Children program a toy robot on nine soft keys in its back, and this cover frames the keys, carries the circuit board and lets it be seen; 50,000 are needed a year. Measured from the middle key, x across, y up and depth from the cover's front, the head leaves a window of x = ±31.8 up to y = 24.9, above a shelf at y = -44.4. Round keys of 7 mm stand at (0, 0), (±17.4, 11.2) and (±17.4, -20.7), triangular ones 11.8 above, below and beside the middle, all 2.2 proud on an opaque grey sheet that lies 1.8 deep and reaches x = ±22.5 and from y = -25.7 to 17.5; a 3.2 mm switch knob at y = -26 slides 2 either way; the board reaches x = ±26.4 and from y = -29.8 to 20.5, and its front is 7.2 deep with 2.2 mm screws at (±18.7, -6), and a lid closes the rear at 19 deep with 2.6 mm screws at (-27, 8), (27, 11) and (±27, -36.8).

The board should be visible, so this is a translucent ABS moulding. Even so, only a margin of 3 to 4 mm shows round the key sheet, which hides the rest; to show that too, the sheet must be of clear silicone. It is a box open at the back: 62.4 wide, 68 high and 19 deep, with side walls of 2 mm and a front of 1.8. It parts at the rear rim, which the head hides.

Everything fastens from behind, and no screw head sits among the keys. Four bosses of 5.9 mm run to the rim for the lid. Two short ones of 4.6 end 7.2 deep and set the board's distance from the keys. The long bosses are cored almost to the front.

Each key hole is 0.2 larger than its key all round, so a key does not rub. A collar 0.6 proud surrounds it and strengthens the edge of the opening. The switch slot is 9.2 x 3.7, which leaves 1 mm beyond the knob at either end of its travel.

The front edge is stepped back by 1.1, and the foot is notched in the middle.

The part in CadQuery (millimetres):

```python
"""Keypad cover."""

import math
import cadquery as cq

WALL = 2
THIN_WALL = 1.8
FINE_DRAFT = 0.6  # degrees, on the box's walls, the bosses and their bores
PLAY = 0.2
PILOT = 2.08
BOSS = 5.5
SMALL_PILOT = 1.75
SMALL_BOSS = 4.6
COVER_DEPTH = 19
COVER_HALF = [(31.2, 24, 4), (31.2, -44, 3), (10.5, -32.5)]
KEY_D = 7
ARROW_R = 5.8
ROUND_KEYS = [(0, 0), (-17.4, 11.2), (17.4, 11.2), (-17.4, -20.7), (17.4, -20.7)]
ARROW_PITCH = 11.8
SWITCH_Y = -26
SWITCH_STEP = 2
SWITCH_KNOB = 3.2
COVER_SCREWS = [(-27, 8), (27, 11), (-27, -36.8), (27, -36.8)]
BOARD_SCREWS = [(-18.7, -6), (18.7, -6)]
MAIN_BOARD_Z = -7.2
UP = cq.Vector(0, 0, 1)
DOWN = cq.Vector(0, 0, -1)


def outline(inset=0):
    """A sketch of the cover's outline, drawn in by inset."""
    (side, top, top_r), (_, tip, tip_r), (notch_x, notch_y) = COVER_HALF
    run, rise = side - notch_x, notch_y - tip
    slant = math.hypot(run, rise)
    half = [
        (side - inset, top - inset),
        (side - inset, tip + inset * (slant + rise) / run),
        (notch_x + inset * (slant - run) / rise, notch_y + inset),
    ]
    corners = half + [(-x, y) for x, y in reversed(half)]
    return (
        cq.Sketch()
        .polygon([*corners, corners[0]])
        .vertices(">Y")
        .fillet(top_r - inset)
        .reset()
        .vertices("<Y")
        .fillet(tip_r - inset)
        .reset()
    )


def prism(inset, height):
    """The outline pulled up by height from the cover's rim. Its walls lean in by FINE_DRAFT."""
    lean = height * math.tan(math.radians(FINE_DRAFT))
    return (
        cq.Workplane("XY")
        .placeSketch(outline(inset), outline(inset + lean).moved(cq.Location(cq.Vector(0, 0, height))))
        .loft(ruled=True)
        .translate((0, 0, -COVER_DEPTH))
    )


def pin(start, way, d, length):
    """A round pin, boss or bore of diameter d at start, narrowing by FINE_DRAFT."""
    end = d / 2 - length * math.tan(math.radians(FINE_DRAFT))
    return cq.Solid.makeCone(d / 2, end, length, cq.Vector(*start), way)


def keys(grow, height):
    """The round keys and the arrows, grown all round, standing on z = 0."""
    r = ARROW_R + 2 * grow
    corners = [(r * math.cos(math.radians(turn)), r * math.sin(math.radians(turn))) for turn in (0, 120, 240)]
    arrow = cq.Sketch().polygon([*corners, corners[0]]).vertices().fillet(1.3 + grow).reset()
    arrows = cq.Workplane("XY").polarArray(ARROW_PITCH, 0, 360, 4).placeSketch(arrow).extrude(height)
    return cq.Workplane("XY").pushPoints(ROUND_KEYS).circle(KEY_D / 2 + grow).extrude(height).union(arrows)


slot = (2 * SWITCH_STEP + SWITCH_KNOB + 2, SWITCH_KNOB + 0.5)

cover = prism(0, COVER_DEPTH - 0.8)
cover = cover.union(cq.Workplane("XY").placeSketch(outline(1.3)).extrude(0.8).translate((0, 0, -0.8)))
cover = cover.cut(prism(WALL, COVER_DEPTH - THIN_WALL))

cover = cover.union(keys(1.2, 0.6))
cover = cover.union(
    cq.Workplane("XY", origin=(0, SWITCH_Y, 0))
    .box(15, 6.6, 0.6, centered=(True, True, False))
    .edges("|Z")
    .fillet(0.6)
)

for x, y in COVER_SCREWS:
    cover = cover.union(pin((x, y, -THIN_WALL), DOWN, BOSS + 0.4, COVER_DEPTH - THIN_WALL))
for side in (1, -1):  # they fill the tips
    cover = cover.union(pin((side * 28.5, -39.2, -THIN_WALL), DOWN, 3.8, COVER_DEPTH - THIN_WALL))
for x, y in BOARD_SCREWS:
    cover = cover.union(pin((x, y, -THIN_WALL), DOWN, SMALL_BOSS, -THIN_WALL - MAIN_BOARD_Z))

for x, y in COVER_SCREWS:
    cover = cover.cut(pin((x, y, -COVER_DEPTH), UP, PILOT, COVER_DEPTH - WALL))
for x, y in BOARD_SCREWS:
    cover = cover.cut(pin((x, y, MAIN_BOARD_Z), UP, SMALL_PILOT, 5.7))

cover = cover.cut(keys(PLAY, THIN_WALL + 0.6).translate((0, 0, -THIN_WALL)))
cover = cover.cut(
    cq.Workplane("XY", origin=(0, SWITCH_Y, -THIN_WALL)).box(*slot, THIN_WALL + 0.6, centered=(True, True, False))
)

result = cover
```
